A robot arm keeps its tool level through two rods that meet at the elbow. This part joins them there, turning freely on the elbow's M6 bolt; 300 a year.

Measure outward from the fixed elbow boss. The inner ring of your first F686 bearing (6 x 13 x 5, flange 15 x 1) rests on it at 0, and a second one ends at 10 mm, under the bolt's countersunk head, 11.3 mm across.

Seen with the tool ahead, the front rod's pivot is 16 mm ahead of the bolt and 19 mm above it, the rear rod's 29 mm behind and 13 mm above. Each rod's F624 bearing (4 x 13 x 5) is clamped by an M4 screw from outside. The near face of its inner ring lies at 10.8 mm for the front rod and 14.3 mm for the rear. The rod eyes have 12.97 mm bores and must not slip inward off their bearings. Each rod pulls or pushes with up to 10 N.

Ten newtons is little, so the bearings and rod levels decide the shape. The plate is 9 mm thick: two 4 mm bearing bodies, plus 1 mm in which the outer flange is sunk. The other flange lies outside, against the inner face.

A nose and a heel, each 13 mm across flats, carry the pivots. The front rod sits straight on a 0.8 mm boss. The rear rod runs 3.5 mm further out, so its pivot gets a riser, which widens from 10 to 14.5 mm at the top. That is more than the eye's 12.97 mm bore, so the eye can't slide off.

It is PLA, printed flat with the bevelled face up, so all bores stand upright; the bearing seat is reamed from the flange recess. Hexagonal pockets 3 mm deep in the back hold the M4 lock nuts while the screws are driven from outside. They print on support.

The part in build123d (millimetres):

```python
"""Rocker. z = 0 is the plate's inner face, 1 mm outward of the elbow boss; x points ahead, y up and z outward."""

from math import cos, pi, radians, sin
from build123d import *

rear_ear = (29, 13)  # rear pivot: behind and above the elbow bolt
front_ear = (16, 19)  # front pivot: ahead of and above the elbow bolt
ear_eye = 13  # across the flats of the nose and of the heel
seat_d, flange_seat_d, lead_in = 12.97, 15.5, 0.4  # reamed seat of the 13 mm bearings; the press only takes out play, their flanges hold each link
m4_clear = 4.3
nut_play = 0.3
axle_boss, pin_boss, boss_lead_in = (8.6, 0.5), (7.4, 0.8), 0.3  # across and high: printed bosses bear on the inner rings of the M6 and M4 pivots
nuts = {2: (4, 1.6), 3: (5.5, 2.4), 4: (7, 3.2), 6: (10, 5.2)}
bearing_w = 5
flange_t = 1
cheek_out = 25
prong_far = 11
rocker_y, rocker_t = prong_far + axle_boss[1] + flange_t, 2 * bearing_w - flange_t
front_rod_y, rear_rod_y = rocker_y + rocker_t + pin_boss[1], cheek_out + pin_boss[1]
rocker_hub, rocker_crest, rocker_throat, rocker_bevel, rocker_nut_sink = 22, -14, -13.5, 1.4, 3
riser_d, riser_land = (10, 14.5), 0.5


def polar(r, angle):
    return r * cos(radians(angle)), r * sin(radians(angle))


def octagon(across, x=0, y=0, turn=0):
    """Corners of an octagon, counter-clockwise from the one just past +x."""
    corners = (polar(across / 2 / cos(pi / 8), turn + 22.5 + 45 * k) for k in range(8))
    return [(x + u, y + v) for u, v in corners]


def outline(corners, plane=Plane.XY):
    """A sketch of one polygon."""
    area = sum(a[0] * b[1] - b[0] * a[1] for a, b in zip(corners, [*corners[1:], corners[0]]))
    with BuildSketch(plane) as sketch:
        Polygon(*(corners if area > 0 else corners[::-1]), align=None)
    return sketch.sketch


def turned(corners):
    """A solid of revolution about z, from its (r, z) corners."""
    with BuildPart() as part:
        revolve(outline(corners, Plane.XZ), Axis.Z)
    return part.part


def bore(d, z0, z1, low=lead_in, high=lead_in):
    """The room of a bore along z, with a lead-in at each end."""
    corners = [(0, z0), (d / 2 + low, z0), (d / 2, z0 + low), (d / 2, z1 - high), (d / 2 + high, z1), (0, z1)]
    return turned(list(dict.fromkeys(corners)))


def boss(d, height):
    """A boss on z = 0 that touches a bearing's inner ring only; its cone leads the bearing in."""
    return turned([(0, 0), (d / 2 + height, 0), (d / 2, height), (0, height)])


def nut_pocket(d, depth, turn=0):
    """The room of a captive nut, under z = 0."""
    with BuildPart() as room:
        with BuildSketch():
            RegularPolygon((nuts[d][0] + nut_play) / 2, 6, major_radius=False, rotation=turn)
        extrude(amount=-depth)
    return room.part


front, rear = front_ear, (-rear_ear[0], rear_ear[1])
hub, nose, heel = octagon(rocker_hub), octagon(ear_eye, *front), octagon(ear_eye, *rear)
shape = [*hub[4:], hub[0], nose[7], nose[0], nose[1], (rocker_crest, nose[1][1]), *heel[2:6], (rocker_throat, heel[5][1]), hub[3]]
riser_t, (neck, rim) = rear_rod_y - front_rod_y, (d / 2 for d in riser_d)
riser = [(0, 0), (neck, 0), (neck, riser_t - riser_land - rim + neck), (rim, riser_t - riser_land), (rim, riser_t), (0, riser_t)]
with BuildPart() as rocker:
    extrude(outline(shape), rocker_t)
    chamfer(rocker.edges().group_by(Axis.Z)[-1], rocker_bevel)
    with Locations((*rear, rocker_t)):  # carries the rear rod 3.5 further out than the front rod, and is wider than the eye's bore
        add(turned(riser))
    add(bore(seat_d, 0, rocker_t - flange_t), mode=Mode.SUBTRACT)
    with Locations((0, 0, rocker_t)):
        Hole(flange_seat_d / 2, flange_t)
    for pivot, height in ((front, rocker_t), (rear, rocker_t + riser_t)):
        with Locations(pivot):
            with Locations((0, 0, height)):
                add(boss(*pin_boss))
            add(bore(m4_clear, 0, height + pin_boss[1], high=boss_lead_in), mode=Mode.SUBTRACT)
            with Locations((0, 0, rocker_nut_sink)):
                add(nut_pocket(4, rocker_nut_sink), mode=Mode.SUBTRACT)

result = rocker.part
```
